The open underside of a drone's outrunner motor needs a guard that keeps fingers and stones off the winding while a fan draws cooling air in through it. Heights count from the motor's mounting face: a fixed foot 62 mm across stands in the middle, four arms offer undersides at 3.5 mm with M2.5 threads on a 50.5 mm radius at 63° and every 90° from there, and a ring of 120 mm outside diameter spins above 12.5 mm. Three 5 mm phase leads pass through at 46 mm from the axis in the 90° direction, side by side at 11.5 mm pitch; it works in spray and vibration, and 1,600 are needed a year.

A guard with little load can be thin, so it is a dish drawn from 1 mm aluminium 5052-H32. It is 118 mm across and 9 mm high, and its rim stops 1 mm below the spinning ring. The outer corner has a 6 mm radius, which draws easily and gives the vents a face toward the side as well as below.

There are 48 slots, 3 mm wide and 6.6 mm long, with about 860 mm² of opening seen from below. At 6° pitch the webs between them are still 2.5 mm wide. Slots are left out at the four screws and round the leads. They are milled after drawing, since slots in the flat blank would stretch in the corner.

The 62.6 mm centre hole clears the foot by 0.3 mm all round. Three 8 mm holes leave room for grommets on the leads.

The model, in CadQuery:

```python
"""Base cover."""

import math
import cadquery as cq

FOOT_D, FOOT_H = 62, 3.5
ARM_ANGLE = 63
COVER_R, COVER_T, COVER_CORNER, COVER_TOP, COVER_SCREW_R = 59, 1, 6, 11.5, 50.5
VENT_COUNT, VENT_IN, VENT_OUT, VENT_W = 60, 51, 57.6, 3
LEAD_PITCH = 11.5
LEAD_Y = 46
LEAD_XS = (-LEAD_PITCH, 0, LEAD_PITCH)
GROMMET_HOLE = 8
CLEARANCE = {2: 2.2, 2.5: 2.9, 3: 3.4, 4: 4.5, 5: 5.5, 6: 6.6}


def polar(r, angle):
    return r * math.cos(math.radians(angle)), r * math.sin(math.radians(angle))


COVER_SCREWS = [polar(COVER_SCREW_R, ARM_ANGLE + 90 * k) for k in range(4)]


def vent_angles():
    """Vents run all round the cover's edge, but for the screws and the phase leads."""
    angles = [(ARM_ANGLE + 360 * k / VENT_COUNT) % 360 for k in range(VENT_COUNT)]
    return [a for a in angles if (a - ARM_ANGLE) % 90 and abs(a - 90) > 24]


def cover_shell(inset):
    """The dish as a solid, so far inside its outer face."""
    foot = FOOT_H - COVER_T + inset
    return (
        cq.Workplane("XY")
        .workplane(offset=foot)
        .circle(COVER_R - inset)
        .extrude(COVER_TOP - foot)
        .faces("<Z")
        .edges()
        .fillet(COVER_CORNER - inset)
    )


holes = (
    cq.Workplane("XY")
    .circle(FOOT_D / 2 + 0.3)
    .extrude(COVER_TOP)
)
screws = (
    cq.Workplane("XY")
    .pushPoints(COVER_SCREWS)
    .circle(CLEARANCE[2.5] / 2)
    .extrude(COVER_TOP)
)
leads = (
    cq.Workplane("XY")
    .pushPoints([(x, LEAD_Y) for x in LEAD_XS])
    .circle(GROMMET_HOLE / 2)
    .extrude(COVER_TOP)
)
vents = (
    cq.Workplane("XY")
    .pushPoints(
        [
            cq.Location((*polar((VENT_IN + VENT_OUT) / 2, a), 0), (0, 0, 1), a)
            for a in vent_angles()
        ]
    )
    .slot2D(VENT_OUT - VENT_IN, VENT_W)
    .extrude(COVER_TOP)
)

cover = cover_shell(0).cut(cover_shell(COVER_T)).cut(holes).cut(screws).cut(leads).cut(vents)

result = cover
```
